We need 100,000 a year of the part that closes a toy gearbox's first stage. Datum: the wheel axle at the case's centre seam; x rear, y up, z outward; mm.

- It lies on the case at z = 8.5, where 4 mm spigots 1 high, with pilots for 2.6 mm screws, stand at (42.2, 26.2) and (30.5, 6).
- Counter gear at (13.5, 18): 22.9 across, its hub ending at z = 22.95.
- Its 2 mm steel pin is held in the case and ends at z = 27.2. This free end needs support; the gears load the pin with up to 11 N and 6 N.
- Motor axis (26.5, 21.9): pinion 6.2 across, shaft end at z = 22.9, and two screw heads 4 across, 5.75 from the axis at 107 and −73 degrees from x.
- A drum about the wheel axle stands beside it: radius 20.3 at z = 0, narrowing by 0.75 degrees a side to its end at z = 25, where its edge is rounded by 1.5. The counter gear reaches into it through a window, 12 in radius about the gear's axis and open up to z = 23.2, which the cover must shut too.
- Carpet fluff and grit must stay out.

The cover has two jobs: to keep dirt off the gears and to steady the pin's free end. It is an ABS injection moulding drawn along the pin, with 1.5 mm side walls.

Its outline is a belt round two circles. The larger clears the counter gear by about 0.3 mm. The smaller, 9.2 mm in radius, just takes in the motor's screw heads. The side toward the drum is open for the counter gear. Its edge is cut to a radius of 20.3 mm at the seam and 20.1 mm at the top, with the drum's own draft, so it follows the drum round the window with a 0.1 mm gap, up to where the drum's end is rounded.

The pin's end enters a 2.05 mm bore in a small boss with three ribs. That is a slip fit, because the case already sets the pin's position and a second tight hole would fight it. A shallow recess gives the motor shaft's end 0.9 mm of room. Two ears fit over the spigots and leave 1.9 mm of plastic under each screw head.

The model, in CadQuery:

```python
"""Gear cover."""

from math import acos, atan2, cos, degrees, hypot, radians, sin, tan
import cadquery as cq


def polar(radius, angle, about=(0, 0)):
    return about[0] + radius * cos(radians(angle)), about[1] + radius * sin(radians(angle))


WALL = 1.8
DRAFT = 0.75  # degrees
SLOPE = tan(radians(DRAFT))
EDGE_R, CORNER_R = 1, 1.5
ROOT_R = 0.6  # inside corners
LEAD_IN = 0.3
GAP = 0.1  # between mouldings that lie side by side
FIT = 0.2  # on the diameter of a spigot or lip
MODULE, FINAL_MODULE = 0.5, 0.6  # first and second stage
PINION_TEETH, WHEEL_TEETH, COUNTER_TEETH, FINAL_TEETH = 10, 44, 17, 58
AXLE = (0, 0)
COUNTER_ANGLE, MOTOR_ANGLE = 53, 17
COUNTER = polar(FINAL_MODULE * (COUNTER_TEETH + FINAL_TEETH) / 2, COUNTER_ANGLE)
MOTOR = polar(MODULE * (PINION_TEETH + WHEEL_TEETH) / 2, MOTOR_ANGLE, COUNTER)
DRUM_R, DRUM_Z = 20.3, 25
MIDDLE_Z = 8.5  # the cover's seam
LOBE_R = 13.5
HEEL, HEEL_R = (30.5, -13.8), 4  # lower rear corner of the gear case
GUSSET_T = 1.2
CASE_SCREW = (2.6, 10)
SCREW_PLAY = 0.2
SCREW_SEAT = 3  # from the seam up to a screw head, the spigot's recess included
SPIGOT_D, SPIGOT_H = 4, 1
COVER_WALL = 1.5
NOSE_R = 9.2
EAR, EAR_R, EAR_Z = (42.2, 26.2), 5.4, 20.6
LOW_EAR = (HEEL[0], 6)
PIN_BOSS_D, PIN_BOSS_Z, PIN_RIB_R = 4.6, 29.3, 4.6
COUNTER_PIN_L = 24
COUNTER_PIN_Z = 3.2
PIN_GUIDE_D = 2.05
SHAFT_ROOM_D, SHAFT_ROOM_H = 4, 0.6  # for the end of the motor's shaft


def belt_line(first, second):
    """The outline of a belt laid counter-clockwise round two circles, each (centre, radius)."""
    (a, ra), (b, rb) = first, second
    heading = degrees(atan2(b[1] - a[1], b[0] - a[0]))
    spread = degrees(acos((ra - rb) / hypot(b[0] - a[0], b[1] - a[1])))
    return (
        cq.Workplane("XY")
        .moveTo(*polar(ra, heading + spread, a))
        .threePointArc(polar(ra, heading + 180, a), polar(ra, heading - spread, a))
        .lineTo(*polar(rb, heading - spread, b))
        .threePointArc(polar(rb, heading, b), polar(rb, heading + spread, b))
        .close()
    )


def drafted(start, end, *circles, edge=0):
    """A prism on the belt line of the circles, from z = start, narrowing by the draft to z = end, where its edge may be rounded."""
    height = abs(end - start)
    if len(circles) == 1:
        (centre, radius), = circles
        cone = cq.Solid.makeCone(radius, radius - SLOPE * height, height, cq.Vector(*centre, 0))
        solid = cq.Workplane(obj=cone)
    else:
        solid = belt_line(*circles).extrude(height, taper=DRAFT)
    if edge:
        solid = solid.faces(">Z").edges().fillet(edge)
    if end < start:
        solid = solid.mirror("XY")
    return solid.translate((0, 0, start))


def rod(start, end, centre, diameter):
    return cq.Workplane("XY", origin=(*centre, start)).circle(diameter / 2).extrude(end - start)


def turned(*points):
    """The solid of revolution about z of a polygon of (radius, z)."""
    return cq.Workplane("XZ").polyline(points).close().revolve(360, (0, 0, 0), (0, 1, 0))


def lead_in(centre, diameter, mouth, way):
    """The chamfer at a bore's mouth; the bore runs from there along z (way 1) or against it (-1)."""
    return turned(
        (0, 0),
        (diameter / 2 + LEAD_IN, 0),
        (diameter / 2 - LEAD_IN, 2 * way * LEAD_IN),
        (0, 2 * way * LEAD_IN),
    ).translate((*centre, mouth))


def spigot_seat(centre, face):
    return rod(face, face + SPIGOT_H + GAP, centre, SPIGOT_D + FIT)


def fin(angle, thickness, start, *edge, about=AXLE):
    """A drafted radial rib from z = start, whose free edge runs through (radius, z) points."""
    reach, end = max(r for r, _ in edge), edge[-1][1]
    blade = drafted(start, end, (AXLE, thickness / 2), (polar(reach + thickness, angle), thickness / 2))
    return blade.intersect(turned((0, start), (edge[0][0], start), *edge, (0, end))).translate((*about, 0))


def cover_lobes(inset=0.0):
    flush = SLOPE * MIDDLE_Z
    return [(COUNTER, LOBE_R - flush - inset), (MOTOR, NOSE_R - inset)]


def drum_relief():
    return drafted(0, DRUM_Z, (AXLE, DRUM_R + GAP))


cover = (
    drafted(MIDDLE_Z, DRUM_Z, *cover_lobes(), edge=CORNER_R)
    .union(drafted(MIDDLE_Z, EAR_Z, (EAR, EAR_R), (MOTOR, EAR_R), edge=EDGE_R / 2))
    .union(drafted(MIDDLE_Z, MIDDLE_Z + SCREW_SEAT, (LOW_EAR, HEEL_R - GAP), (MOTOR, HEEL_R - GAP)))
    .union(drafted(DRUM_Z, PIN_BOSS_Z, (COUNTER, PIN_BOSS_D / 2), edge=EDGE_R / 2))
)
for turn in (-90, 0, 90):
    cover = cover.union(
        fin(
            COUNTER_ANGLE + turn,
            GUSSET_T,
            DRUM_Z - GAP,
            (PIN_RIB_R, DRUM_Z),
            (PIN_BOSS_D / 2 - GAP * 2, PIN_BOSS_Z - EDGE_R),
            about=COUNTER,
        )
    )

# Hollows
cover = (
    cover.cut(drafted(MIDDLE_Z, DRUM_Z - WALL, *cover_lobes(COVER_WALL), edge=ROOT_R))
    .cut(drum_relief())
    .cut(rod(MIDDLE_Z, COUNTER_PIN_Z + COUNTER_PIN_L + LEAD_IN, COUNTER, PIN_GUIDE_D))
    .cut(lead_in(COUNTER, PIN_GUIDE_D, DRUM_Z - WALL, 1))
    .cut(drafted(DRUM_Z - WALL, DRUM_Z - WALL + SHAFT_ROOM_H, (MOTOR, SHAFT_ROOM_D / 2)))
)
for centre in (EAR, LOW_EAR):
    cover = cover.cut(rod(MIDDLE_Z, MIDDLE_Z + SCREW_SEAT, centre, CASE_SCREW[0] + SCREW_PLAY))
    cover = cover.cut(spigot_seat(centre, MIDDLE_Z))
pocket = drafted(EAR_Z, MIDDLE_Z + SCREW_SEAT, (EAR, EAR_R - WALL), (MOTOR, EAR_R - WALL), edge=ROOT_R) if EAR_Z < MIDDLE_Z + SCREW_SEAT else (
    belt_line((EAR, EAR_R - WALL), (MOTOR, EAR_R - WALL))
    .extrude(EAR_Z - MIDDLE_Z - SCREW_SEAT, taper=DRAFT)
    .faces(">Z")
    .edges()
    .fillet(ROOT_R)
    .mirror("XY")
    .translate((0, 0, EAR_Z))
)
cover = cover.cut(pocket.cut(drafted(MIDDLE_Z, DRUM_Z, *cover_lobes())))

result = cover
```
